A benchtop laboratory machine, 430 mm wide, is open at the back. The part closes that opening over mains wiring and two motor drives, and comes off for every repair.

Datum: x = 0 in the middle, z = 0 on the bench.

- It lies on flat flanges, 26 mm wide, along both sides of the housing, from z = 41 to 610; the housing itself runs from z = 35 to 630. M4 nuts sit in them at x = ±199, z = 70, 255, 440 and 585. The top nuts belong to a separate head, which may sit 0.5 mm off.
- A mains inlet, flange 36 wide and 50 high, is fixed to a bracket inside at x = 160, z = 75, and must stay there when the cover is off.
- Up to 60 W of heat leaves by natural draught.
- No finger may reach inside.
- An M4 earth stud is needed at x = 120, z = 290.
- 300 a year.

Nothing loads this cover, so it is a flat sheet of 1.21 mm DC01 steel, laser cut and powder coated, with no bends. At 416 x 586 mm it stays 7 mm inside the housing's sides and overlaps each flange by 19 mm.

Eight 5.5 mm holes take the M4 screws. The 0.75 mm of play all round absorbs the head's offset. A 38 x 52 mm opening clears the inlet's flange by 1 mm a side, so the cover lifts off while the inlet and its wires stay put.

Warm air needs a way in below and out above, so there are two rows of 14 slots, centred at z = 90 and 545. Each slot is 4 x 40 mm: too narrow for a finger, yet a row gives about 2,200 mm² of opening. A 4 mm hole takes the pressed-in earth stud. The stud goes in before coating; its thread and the steel round it on the inside are then masked from the powder, which would insulate the earth terminal.

The model, in CadQuery:

```python
"""Rear cover. Lies flat: its y is the height above the bench, its z points into the housing."""

import cadquery as cq

FLANGE_X = 199
COVER_W, COVER_Z, COVER_T = 416, (38, 624), 1.21
COVER_COLUMN = [(x, z) for x in (-FLANGE_X, FLANGE_X) for z in (70, 255, 440)]
COVER_HEAD = [(x, 585) for x in (-FLANGE_X, FLANGE_X)]
VENT, VENT_PITCH, VENTS, VENT_Z = (4, 40), 14, 14, (90, 545)
INLET_AT = (160, 75)
INLET_FLANGE = (50, 36)
EARTH_COVER = (120, 290)
CLEAR = {2: 2.4, 3: 3.4, 4: 4.5, 5: 5.5}

plate = (
    cq.Workplane("XY", origin=(0, sum(COVER_Z) / 2, 0))
    .rect(COVER_W, COVER_Z[1] - COVER_Z[0])
    .extrude(COVER_T)
    .edges("|Z")
    .fillet(3)
)
screws = (
    cq.Workplane("XY")
    .pushPoints(COVER_COLUMN + COVER_HEAD)
    .circle(CLEAR[5] / 2)
    .extrude(COVER_T)
)
earth = cq.Workplane("XY").pushPoints([EARTH_COVER]).circle(2).extrude(COVER_T)
inlet = (
    cq.Workplane("XY", origin=(*INLET_AT, 0))
    .rect(INLET_FLANGE[1] + 2, INLET_FLANGE[0] + 2)
    .extrude(COVER_T)
    .edges("|Z")
    .fillet(2)
)
vents = (
    cq.Workplane("XY", origin=(0, sum(VENT_Z) / 2, 0))
    .rarray(VENT_PITCH, VENT_Z[1] - VENT_Z[0], VENTS, 2)
    .slot2D(VENT[1], VENT[0], 90)
    .extrude(COVER_T)
)

result = plate.cut(screws).cut(earth).cut(inlet).cut(vents)
```
